A small walking toy, built by children, has a narrow box body. This part is its side wall, left and right. It holds the gear motor and carries the rear axle. Datum: nose edge, at mid height; y aft, z up.
- Deck and floor, 3 mm thick, have their inner faces at z = ±11.5. Their edge notches are 9.95 mm long and 3 deep, centred at y = 16, 51.5 and 87 (deck) and 31 and 66 (floor). The deck ends at y = 113, the floor at 79.5.
- The nose plate, 3 mm thick, lies flush with the nose edge and has a 10 mm high finger at z = 0.
- Gearbox: a 5.4 mm shaft at y = 18 that runs out through both walls, with a 9 mm ring round it on the right face only; a 4 mm peg at y = 29, on its left face only; a hook 3 long x 4.4 high at y = 49.5 on both. All at z = 0.
- The axle turns at y = 87.5, z = -14.5, is 10 mm over its corners and loads one wall with up to 3 N. Its wheels are 30 mm.
- 4,000 a year, low cost, dry rooms.

Every interface lies in one plane, so I cut the wall from 3 mm MDF by laser, with no tooling. The ring and the peg are on opposite faces of the gearbox. If each wall has both holes, 9.4 and 5 mm, one piece serves left and right. A 5.5 x 6.5 mm window clears the hook.

Five 10 mm fingers stand 3 mm out and end flush with the deck and floor. They are 0.05 mm larger than their notches and hold by hand until the glue sets. The notch for the nose plate grips its finger in the same way.

The axle lies below the wall's edge, so a lobe of 7.5 mm radius reaches down round it. Its 10.5 mm hole is a plain bearing with 0.5 mm of play. The axle pushes mostly up into the full wall, and the 2.25 mm rim below carries less. The lobe stays 7.5 mm off the ground. The tail is cut back at 45 degrees, and its sharp corner is rounded to 0.5 mm for children's hands.

The part in CadQuery (millimetres):

```python
"""Side panel. Sketch x runs aft, sketch y up; left and right are the same piece."""

from math import radians, tan
import cadquery as cq

SHEET = 3
GRIP = 0.05  # hand push fit at the narrow side of the cut's taper: the notch is this much under size
LEAD_IN = 0.3
ROOM_H = 23
TAIL_Y, TAIL_R = 116.5, 0.5  # the tail's corner, and its rounding
TAIL_ANGLE = 45
FINGER = 10
DECK_FINGERS = (16, 51.5, 87)
FLOOR_FINGERS = (31, 66)
SHAFT_Y = 18
SHAFT_HOLE_D = 9.4  # takes the ring round the TT gearbox's shaft
PEG_HOLE_D = 5
WINDOW_H = 6.5
SIDE_WINDOW_W = 5.5
AXLE_Y, AXLE_Z = 87.5, -14.5
LOBE_R = 7.5
BEARING_D = 10.5  # plain bearing; the axle's cross is 10 over its corners
PEG_Y = 11
HOOK_Y = 31.5


def notch():
    """Grips a finger; it lies on an edge along y, and its mouth is eased either way."""
    return (
        cq.Workplane("XY")
        .rect(2 * SHEET, FINGER - GRIP)
        .extrude(SHEET)
        .pushPoints([(0, (FINGER - GRIP) / 2), (0, (GRIP - FINGER) / 2)])
        .polygon(4, 2 * LEAD_IN)
        .extrude(SHEET)
    )


edge = ROOM_H / 2
lobe_front, lobe_rear = AXLE_Y - LOBE_R, AXLE_Y + LOBE_R
undercut = edge - (TAIL_Y - lobe_rear) * tan(radians(TAIL_ANGLE))

outline = (
    cq.Workplane("XY")
    .moveTo(lobe_rear, AXLE_Z)
    .lineTo(lobe_rear, undercut)
    .lineTo(TAIL_Y, edge)
    .lineTo(0, edge)
    .lineTo(0, -edge)
    .lineTo(lobe_front, -edge)
    .lineTo(lobe_front, AXLE_Z)
    .threePointArc((AXLE_Y, AXLE_Z - LOBE_R), (lobe_rear, AXLE_Z))
    .close()
    .extrude(SHEET)
    .edges("|Z and >X")
    .fillet(TAIL_R)
)
fingers = (
    cq.Workplane("XY")
    .pushPoints([(y, edge) for y in DECK_FINGERS] + [(y, -edge) for y in FLOOR_FINGERS])
    .rect(FINGER, 2 * SHEET)
    .extrude(SHEET)
)
panel = (
    outline.union(fingers)
    .cut(notch())  # takes the nose plate's finger
    .cut(cq.Workplane("XY").center(SHAFT_Y, 0).circle(SHAFT_HOLE_D / 2).extrude(SHEET))
    .cut(cq.Workplane("XY").center(SHAFT_Y + PEG_Y, 0).circle(PEG_HOLE_D / 2).extrude(SHEET))  # takes the TT gearbox's peg
    .cut(cq.Workplane("XY").center(SHAFT_Y + HOOK_Y, 0).rect(SIDE_WINDOW_W, WINDOW_H).extrude(SHEET))  # clears the strap's hook
    .cut(cq.Workplane("XY").center(AXLE_Y, AXLE_Z).circle(BEARING_D / 2).extrude(SHEET))
)

result = panel
```
